This part closes the mouth of a GL45 solvent bottle and guides two 3.175 ±0.05 mm tubes into it, while a PP screw collar turns round it.

Datum: glass rim, cap tight; rim bore 27 to 34 mm. The collar's thrust face is at 3 mm, from 38 mm diameter outwards. Its shoulder is 2.4 mm thick, its opening 36.8 ±0.2 mm. Your part enters from below, past 42.6 mm thread crests, and must stay captive under 10 N. Warm, the opening can stretch 4% once.

Two chosen O-rings: 34 × 1.5 mm, FEP-covered, seals on the rim at up to 20% squeeze; 35 × 1.5 mm, silicone, rests on the collar's top and carries your part with 0.45 mm end play.

The collar presses with 320 N. With each tube drawing 2 ml/min, the bottle stays within 5 kPa. Methanol, acetonitrile, 121 °C steam. Yearly need: 10,000.

PTFE resists the solvents and the steam. It cannot be injection moulded, so the part is turned from rod and the ports are drilled and reamed.

The flange is 42 mm across to pass the crests. Under it, a 1.2 mm high seat leaves the 1.5 mm seal 0.3 mm proud, so the rim stops the squeeze at 20%. The seat is undercut by 25° to keep the seal on. That leaves a 1.8 mm flange, which bends at about 8.8 MPa under 320 N; this is close to PTFE's yield and needs a test.

The 36.3 mm neck runs with 0.5 mm of clearance. The 38 mm head is 3.3% over the opening. Its underside is at 3 + 0.45 + 2.4 + 1.5 = 7.35 mm, above a 35.5 × 1.7 mm groove that stretches the carrying ring by 1.4%.

Both bores are 3.25 mm, +0.05/0. At the tightest fit the air needs about 4 kPa.

The model, in CadQuery:

```python
"""Insert."""

from math import radians, tan
import cadquery as cq

COLLAR_H = 26
SHOULDER_T = 2.4
OPENING_D = 36.8
CEILING_Z = COLLAR_H - SHOULDER_T
RING_BORE, CORD = 35, 1.5
GROOVE_D, GROOVE_W = RING_BORE + 0.5, 1.7  # the insert's groove stretches it by 1.4%
SQUEEZE = 0.2
SEAT_D, SEAT_H, UNDERCUT = 35, CORD * (1 - SQUEEZE), 25  # the seat stretches the 34 mm rim seal by 2%
SEAT_ROOT_D = SEAT_D - 2 * SEAT_H * tan(radians(UNDERCUT))
HEAD_D, HEAD_T, HEAD_R = 38, 4, 0.8
RUNNING_PLAY = 0.5  # in the opening
NECK_D = OPENING_D - RUNNING_PLAY
PORT_PITCH, PORT_LEAD = 19.5, 0.5  # for 1/8 inch tubing, fed from above; one port draws, the other admits air or takes a second line
PORT_D = 3.25
FLANGE_D, THRUST_Z = 42, 3  # passes the GL45 thread's 42.6 crests; the rim seats 3 below the ceiling
EDGE, ROOT_R = 0.3, 0.5
END_PLAY = 0.45  # between flange and shoulder while the cap is loose
RIM_Z = CEILING_Z - THRUST_Z
INSERT_Z = RIM_Z - END_PLAY
HEAD_Z = COLLAR_H + CORD - INSERT_Z
GROOVE_Z, TOP_Z = HEAD_Z - GROOVE_W, HEAD_Z + HEAD_T
PORTS = [(-PORT_PITCH / 2, 0), (PORT_PITCH / 2, 0)]


def corner(diameter, z):
    return cq.selectors.NearestToPointSelector((diameter / 2, z, 0))


# Seal seat, flange, neck, ring groove and head
profile = (
    cq.Sketch()
    .polygon([
        (0, 0), (SEAT_D / 2, 0), (SEAT_ROOT_D / 2, SEAT_H), (FLANGE_D / 2, SEAT_H),
        (FLANGE_D / 2, THRUST_Z), (NECK_D / 2, THRUST_Z), (NECK_D / 2, GROOVE_Z),
        (GROOVE_D / 2, GROOVE_Z), (GROOVE_D / 2, HEAD_Z),
        (HEAD_D / 2, HEAD_Z), (HEAD_D / 2, TOP_Z), (0, TOP_Z), (0, 0),
    ])
    .vertices(corner(FLANGE_D, SEAT_H) + corner(FLANGE_D, THRUST_Z))
    .chamfer(EDGE)
    .reset()
    .vertices(corner(SEAT_ROOT_D, SEAT_H) + corner(NECK_D, THRUST_Z))
    .fillet(ROOT_R)
    .reset()
    .vertices(corner(HEAD_D, TOP_Z))
    .fillet(HEAD_R)
    .reset()
)
body = cq.Workplane("XZ").placeSketch(profile).revolve(360, (0, 0, 0), (0, 1, 0))

# Tube ports: a lead-in and a plain bore right through
result = (
    body.faces(">Z").workplane(origin=(0, 0, TOP_Z))
    .pushPoints(PORTS)
    .cskHole(PORT_D, PORT_D + 2 * PORT_LEAD, 90)
)
```
